Above the motor of a small robot servo, a gear must take its drive from below the top of its own support. This is its wheel. Heights count from the deck; radii from the gear's axis.
- Support: 5.8 mm across up to 2.2, then a 4.0 boss up to 3.7, on which the wheel runs.
- Driving pinion, 7.5 mm away: module 0.3, 11 teeth, 20 degrees, shifted outward by 0.45 module, heights 1.0 to 2.35.
- Its wheel lies below height 1.0. Over the driving pinion, another gear begins at 2.6 and reaches in to radius 4.72.
- A further wheel passes overhead at 5.3.
- Output pinion: ground seat 2.796 h5, 1.3 long, enters from above. The joint carries 0.064 N m.
- About 1,080 rpm, greased. 20,000 a year.

The teeth have to sit beside the support while the hub runs on top of it, so the wheel becomes a cup.

Its 39-tooth rim, 1.0 mm wide, lies at heights 1.3 to 2.3, with 0.3 mm to the gears above and below. The hollow is 6.4 mm, 0.3 clear of the support all round. The cup's outside is 8.2 mm, which leaves a 0.9 mm wall and 0.6 mm to the neighbouring gear. The roof is 1.3 mm thick, as long as the pinion's seat. Its underside runs on the boss, and its top ends 0.3 under the passing wheel.

The tooth force is 0.064 / 0.00585 = 11 N, about 110 MPa. Alloy steel bar sold tempered is strong enough, and needs no heat treatment that could distort a thin cup.

Outside and bore are turned in one chucking, so that they run true, then the hollow; hobbing follows. The 2.78 H6 bore gives 0.006 to 0.016 mm of interference.

The model, in build123d:

```python
"""Second wheel. A cup: its toothed rim hangs down round the support.

The part's z = 0 is the rim's underside, 1.3 above the deck. The levels below count from the case's underside, with the deck at 12.0.
"""

import math
from build123d import *

LEAD_IN = 0.3
BREAK = 0.1
STAGES = {1: (0.3, 9, 41), 2: (0.3, 11, 39), 3: (0.3, 11, 39), 4: (0.4, 11, 36)}
PRESSURE_ANGLE = 20
SHIFT = 0.45  # pinions out, wheels in
WHEEL_BACKLASH = {1: 0.035, 2: 0.03, 3: 0.03, 4: 0.035}
DECK_TOP = 12.0
GAP = 0.2  # between faces that pass each other
WHEEL_GAP = 0.3  # between wheels; end play and tilting leave 0.12 of it
FIRST_Z, FIRST_FACE = DECK_TOP + GAP, 0.8
SECOND_Z, SECOND_FACE = FIRST_Z + FIRST_FACE + WHEEL_GAP, 1.0
OUTPUT_Z, OUTPUT_FACE = SECOND_Z + SECOND_FACE + WHEEL_GAP, 2.4
THIRD_Z = OUTPUT_Z + OUTPUT_FACE + WHEEL_GAP
CUP_TOP, CUP_ROOF_T, CUP_D, CUP_BORE = THIRD_Z - WHEEL_GAP, 1.3, 8.2, 6.4
SMALL_SEAT_D = 2.78
UP = (Align.CENTER, Align.CENTER, Align.MIN)


def level(z):
    return Plane.XY.offset(z)


def top_edges(builder):
    return builder.edges().group_by(Axis.Z)[-1]


def rim(builder, d, z):
    """The circular edges of diameter d at height z."""
    circles = builder.edges().filter_by(GeomType.CIRCLE)
    return [e for e in circles if abs(2 * e.radius - d) < 0.01 and abs(e.arc_center.Z - z) < 0.01]


def tip_d(module, teeth, shift):
    return module * (teeth + 2 + 2 * shift)


def polar(r, degrees):
    return r * math.cos(math.radians(degrees)), r * math.sin(math.radians(degrees))


def toothed(z, module, teeth, shift, backlash):
    """Involute outline at height z with a tooth on +x."""
    angle = math.radians(PRESSURE_ANGLE)
    pitch_r = module * teeth / 2
    base_r, root_r = pitch_r * math.cos(angle), pitch_r + module * (shift - 1.25)
    tip_r = tip_d(module, teeth, shift) / 2
    thickness = module * (math.pi / 2 + 2 * shift * math.tan(angle)) - backlash

    def half_tooth(r):
        roll = math.acos(min(base_r / r, 1))
        return math.degrees(thickness / (2 * pitch_r) + math.tan(angle) - angle - math.tan(roll) + roll)

    foot_r = root_r + 0.25 * module  # below it the gap is rounded
    flank = [(r, half_tooth(r)) for r in (foot_r + (tip_r - foot_r) * k / 5 for k in range(6))]
    with BuildSketch(level(z)) as plan:
        with BuildLine():
            for tooth in range(teeth):
                turn, step = tooth * 360 / teeth, 360 / teeth
                rising = [polar(r, turn - half) for r, half in flank]
                falling = [polar(r, turn + half) for r, half in reversed(flank)]
                Spline(rising)
                ThreePointArc(rising[-1], polar(tip_r, turn), falling[0])
                Spline(falling)
                ThreePointArc(falling[-1], polar(root_r, turn + step / 2), polar(foot_r, turn + step - flank[0][1]))
        make_face()
    return plan.sketch


def wheel_teeth(stage, z=0):
    module, _, teeth = STAGES[stage]
    return toothed(z, module, teeth, -SHIFT, WHEEL_BACKLASH[stage])


with BuildPart() as wheel:
    extrude(wheel_teeth(2), SECOND_FACE)
    Cylinder(CUP_D / 2, CUP_TOP - SECOND_Z, align=UP)
    chamfer(top_edges(wheel), LEAD_IN)
    Cylinder(CUP_BORE / 2, CUP_TOP - CUP_ROOF_T - SECOND_Z, align=UP, mode=Mode.SUBTRACT)
    Hole(SMALL_SEAT_D / 2)
    chamfer(rim(wheel, SMALL_SEAT_D, CUP_TOP - SECOND_Z), BREAK)

result = wheel.part
```
